- Joins a robot's head to its tilt servo. Datum: the tilt axis, y toward the back, z up.
- The servo has an output disc on each side, 20 mm across, with faces 41 mm apart. Each has M2.5 threads, 3.2 mm deep, on a 14 mm circle.
- The head's shell offers two plastic bosses facing forward at y 24, x ±11, z 56, for 4.2 mm tapping screws.
- The servo sits inside a neck that does not tilt. Its open rim is 30 mm above the axis, 37 mm in radius inside and 40 outside.
- The head weighs 2 kg and tilts 25° each way; the servo peaks at 3 N m.
- 50 a year.

The servo drives from both sides and the head bolts on behind, which makes a U: two cheeks and a web. One laser-cut blank of 2 mm 5052-H32 with two bends gives it. That alloy bends to a 2 mm inside radius without cracking.

The cheeks stand 41 mm apart inside, flat on the discs, and are 20 mm wide where they pass into the neck. Each takes half of 3 N m: 1,500 / (2 × 20² / 6) = 11 MPa. Two M2.5 screws a side hold them, on the discs' 14 mm circle.

The web must clear the neck's rim. At the full 25° of tilt the rim's outer edge comes up to z = 30 cos 25° + 40 sin 25° = 44.1 mm as the yoke sees it. A web that starts at 44 strikes the rim by 0.1 mm and misses the last quarter of a degree, so this one starts at 46, which leaves 1.9 mm. It ends at 66, with both 4.5 mm holes halfway, at z 56 in line with the bosses. The program takes their height from the web's two edges: if only one edge moves by 2 mm, the holes miss the bosses by 1 mm.

The part in build123d (millimetres):

```python
"""Head yoke."""

from collections import namedtuple
from build123d import *

PITCH = {2: 0.4, 2.5: 0.45, 3: 0.5, 4: 0.7, 5: 0.8, 6: 1, 8: 1.25, 10: 1.5, 12: 1}
TAP_DRILL = {2: 1.6, 2.5: 2.05, 3: 2.5, 4: 3.3, 5: 4.2, 6: 5, 8: 6.8, 10: 8.5, 12: 11}
CLEAR = {2: 2.4, 2.5: 2.9, 3: 3.4, 4: 4.5, 5: 5.5, 6: 6.6, 8: 9, 10: 11}
X = Vector(1, 0, 0)
Y = Vector(0, 1, 0)
BOTH = (1, -1)  # the robot's left (+x), then its right
SERVO_HORN = (20, 20.5)
HORN_PCD = 14
YOKE_T, YOKE_Y, YOKE_Z, YOKE_SCREW = 2, 24, (46, 66), 11  # the web clears the neck's rim at 25 degrees; its middle is the height of the head's bosses
CUT, KEEP = Mode.SUBTRACT, Mode.INTERSECT
Bore = namedtuple("Bore", "at along d depth tap blind sink ream", defaults=(False, False, 0, False))


def prism(outline, z, on=Plane.XY, grow=0.0, mode=Mode.ADD):
    """Extrudes an outline of (u, v) or (u, v, corner radius) from z[0] to z[1] along the plane's normal."""
    with BuildSketch(on.offset(z[0])) as plan:
        with BuildLine():
            Polyline([p[:2] for p in outline], close=True)
        make_face()
        for u, v, radius in (p for p in outline if len(p) > 2):
            fillet(plan.vertices().sort_by_distance((u, v, 0))[0], radius)
        if grow:
            offset(amount=grow, kind=Kind.INTERSECTION)
    extrude(plan.sketch, z[1] - z[0], dir=on.z_dir, mode=mode)


def drill_depth(hole):
    """A blind thread is drilled two pitches deeper than it is tapped, a blind reamed hole 1 deeper."""
    return hole.depth + hole.blind * (2 * PITCH[hole.d] if hole.tap else 1.0 * hole.ream)


def drill_size(hole):
    return TAP_DRILL[hole.d] if hole.tap else round(hole.d - 0.2 * hole.ream, 1)


def drill(holes):
    """Cuts plain, tapped, reamed and countersunk holes; blind ones end in the drill's point."""
    tools = []
    for h in holes:
        r, core, deep = h.d / 2, drill_size(h) / 2, drill_depth(h)
        mouth = [(h.sink / 2 + 0.5, -0.5), (r, h.sink / 2 - r)] if h.sink else [(r, -0.5)]
        floor = [(core, h.depth), (core, deep)] * (deep > h.depth) + [(0, deep + 0.6 * core * h.blind)]
        side = Wire.make_polygon([(u, 0, v) for u, v in [(0, -0.5), *mouth, (r, h.depth), *floor]])
        tools.append(Plane(Vector(h.at), z_dir=h.along) * Solid.revolve(Face(side), 360, Axis.Z))
    add(tools, mode=CUT)


def yoke_cheek(to_y):
    """Outline (y, z, radius) of a cheek, as far back as to_y."""
    return [(to_y, YOKE_Z[1]), (-10, YOKE_Z[1], 12), (-10, -12, 8), (10, -12, 8), (10, YOKE_Z[0], 3), (to_y, YOKE_Z[0])]


half, bend = SERVO_HORN[1], YOKE_T
with BuildPart() as yoke:
    prism([(-half - YOKE_T, -20), (-half - YOKE_T, YOKE_Y, bend + YOKE_T), (half + YOKE_T, YOKE_Y, bend + YOKE_T), (half + YOKE_T, -20),
           (half, -20), (half, YOKE_Y - YOKE_T, bend), (-half, YOKE_Y - YOKE_T, bend), (-half, -20)], (-20, YOKE_Z[1]))
    prism(yoke_cheek(YOKE_Y), (-40, 40), Plane.YZ, mode=KEEP)
    drill([Bore((-40, 0, i * HORN_PCD / 2), X, CLEAR[2.5], 80) for i in BOTH])
    drill([Bore((i * YOKE_SCREW, YOKE_Y, sum(YOKE_Z) / 2), -Y, 4.5, 5) for i in BOTH])

result = yoke.part
```
